Each wing carries a boom with four lift rotors, and this rib is where the boom hangs. Use y aft from the aircraft's datum and z from the wing's chord plane.

- **Wing:** leading edge y 54.9, chord 477.6 mm, NACA four-digit form, 9% above and 5% below; 1.1 mm skins, with a strip in the first 14 mm.
- **Boom:** four M8 bolts from below at y 85, 165, 290 and 330. They pass 12 mm sleeves that end at z -8, and reach 20 mm further.
- **Joiner sleeves, bonded in:** 54 mm at y 240, z 9.5; 28 mm at y 365, z 6.5.
- **Spar caps at y 198:** 26.7 × 4 mm, middles at z 39.6 and -20.5.
- **Connector at y 120:** 36.8 mm wide, from below up to z 12.

Worst case, the front rotors pull alone: 667 N up, 947 mm ahead of the bolts' middle. 80 a year.

The moment is 667 × 0.947 = 632 N m. Shared over the four bolts by distance, the rearmost pulls with about 1,700 N. Plywood can't hold such threads, so the rib is milled from 6061 plate.

It is 14 mm thick, which leaves 3 mm beside each M8 thread. The holes are 26 mm deep for 20 mm of screw. Each starts from a land at z -8, milled 19 mm wide, where the boom's sleeve seats metal to metal.

The sleeve holes are 0.3 mm over size for glue. The notches for caps and connector have 3.2 mm corners that an end mill can cut. The nose stops 15.5 mm behind the leading edge, clear of the strip, and the rib ends at y 391, just behind the rear sleeve. A slot between the last two bolts saves weight.

The model, in build123d:

```python
"""Boom rib, lying flat: the brief's y runs along X, its z along Y, and the span along Z from the middle of the rib's thickness."""

import math
from build123d import *

BOND = 0.15  # glue line
ROOT_LEADING, ROOT_CHORD = 15, 545
SWEEP, TAPER = 0.055, 0.093  # per mm of span
UPPER, LOWER = 0.18, -0.10
SKIN = 1.1
ROOT_X = 232
TIP_JOINT_X = 2260
SPAR_CHORD = 0.3
CAP_T, CAP_ROOT, CAP_TIP, CAP_SINK = 4, 32, 10, SKIN + 0.25
JOINERS = [(240, 9.5, 50, 42), (365, 6.5, 25, 21)]  # y, z, outside and bore of the main and the rear joiner
SLEEVE_D = (54, 28)
NOSE_STRIP_DEPTH = 14
RIB_NOSE = NOSE_STRIP_DEPTH + 1.5
BOOM_RIB_T = 14
LASER_PLAY = 0.3  # the sleeves' holes are so much over size, for glue
LAND_Z = -8
PLUG_Y = 120
SOCKET_NOTCH = 37
BOOM_TAP = 26
BOOM_X = 725
BOOM_BOLT_Y = (85, 165, 290, 330)
CRUSH_D = 12
HANGING = (Align.CENTER, Align.CENTER, Align.MAX)
CUT = Mode.SUBTRACT


def naca(root):
    """Half thickness of the four-digit form at the square root of the chord fraction, and its slope."""
    terms = ((1.4845, 1), (-0.63, 2), (-1.758, 4), (1.4215, 6), (-0.518, 8))
    return sum(a * root ** p for a, p in terms), sum(a * p * root ** (p - 1) for a, p in terms)


def foil_edge(nose, length, thick, wall=0.0, end=1.0, blunt=0.0, sink=0.0):
    """One surface of an aerofoil from its nose to the fraction end of its chord, taken in by wall."""
    side, points = math.copysign(1, thick), []
    for k in range(21):
        root = math.sqrt(end) * k / 20
        height, slope = naca(root)
        way = Vector(2 * root, abs(thick) * slope).normalized()
        z = abs(thick) * length * height + blunt * root ** 2 - wall * way.X - sink * max(1 - k / 3, 0)
        points.append(Vector(nose + length * root ** 2 + wall * way.Y, side * z))
    return Edge.make_spline(points, parameters=[k / 20 for k in range(21)])


def aerofoil(nose, length, upper, lower, wall=0.0, end=1.0, blunt=0.0):
    """A whole section, cut off square at the fraction end of its chord."""
    top, bottom = (foil_edge(nose, length, thick, wall, end, blunt) for thick in (upper, lower))
    return Wire([top, Edge.make_line(top @ 1, bottom @ 1), bottom])


def leading(x):
    return ROOT_LEADING + SWEEP * x


def chord(x):
    return ROOT_CHORD - TAPER * x


def spar_y(x):
    return leading(x) + SPAR_CHORD * chord(x)


def spot(at, axis=(0, 0, 1), x=None):
    """The place whose z points along axis."""
    return Location(Plane(origin=at, z_dir=axis, x_dir=x))


def bore(d, depth, *places):
    """Holes that start at each place and run against its z."""
    with Locations(*places):
        Cylinder(d / 2, depth, align=HANGING, mode=CUT)


def circles(d, *centres):
    with Locations(*centres):
        Circle(d / 2, mode=CUT)


def wing_profile(x, end_y=None, wall=SKIN + BOND):
    return Face(aerofoil(leading(x), chord(x), UPPER, LOWER, wall, (end_y - leading(x)) / chord(x) if end_y else 0.91))


def blunt_nose(y):
    """Room for the nose strip, at a leading edge at y."""
    with Locations((y + RIB_NOSE, 0)):
        Rectangle(40, 80, align=(Align.MAX, Align.CENTER), mode=CUT)


def cap_width(x):
    return CAP_ROOT + (CAP_TIP - CAP_ROOT) * (x - ROOT_X) / (TIP_JOINT_X - ROOT_X)


def cap_z(x, thick):
    """The middle of the upper or lower spar cap."""
    return thick * chord(x) / 2 - math.copysign(CAP_SINK + CAP_T / 2, thick)


def cap_notches(x, radius=0.0):
    for thick in (UPPER, LOWER):
        with Locations((spar_y(x), cap_z(x, thick) + math.copysign(10 - CAP_T / 2 - 0.1, thick))):
            width = math.ceil(cap_width(x) + 0.8 + 2 * radius)
            RectangleRounded(width, 20, radius, mode=CUT) if radius else Rectangle(width, 20, mode=CUT)


def lands(width, top, *places):
    """Notches milled up into a rib's lower edge."""
    with Locations(*((y, top - 15) for y in places)):
        RectangleRounded(width, 30, 3.2, mode=CUT)


def sleeve_holes():
    for (y, z, *_), d in zip(JOINERS, SLEEVE_D):
        circles(d + LASER_PLAY, (y, z))


with BuildPart() as rib:
    with BuildSketch():
        add(wing_profile(BOOM_X + BOOM_RIB_T / 2, JOINERS[1][0] + 26))
        cap_notches(BOOM_X, 3.2)
        blunt_nose(leading(BOOM_X))
        sleeve_holes()
        lands(CRUSH_D + 7, LAND_Z, *BOOM_BOLT_Y)
        with Locations((PLUG_Y, -12.9)):
            RectangleRounded(SOCKET_NOTCH, 50, 3.2, mode=CUT)  # the boom's socket
        with Locations((sum(BOOM_BOLT_Y[2:]) / 2, 10)):
            SlotOverall(38, 22, rotation=90, mode=CUT)
    extrude(amount=BOOM_RIB_T / 2, both=True)
    bore(8, BOOM_TAP, *(spot((y, LAND_Z, 0), (0, -1, 0)) for y in BOOM_BOLT_Y))

result = rib.part
```
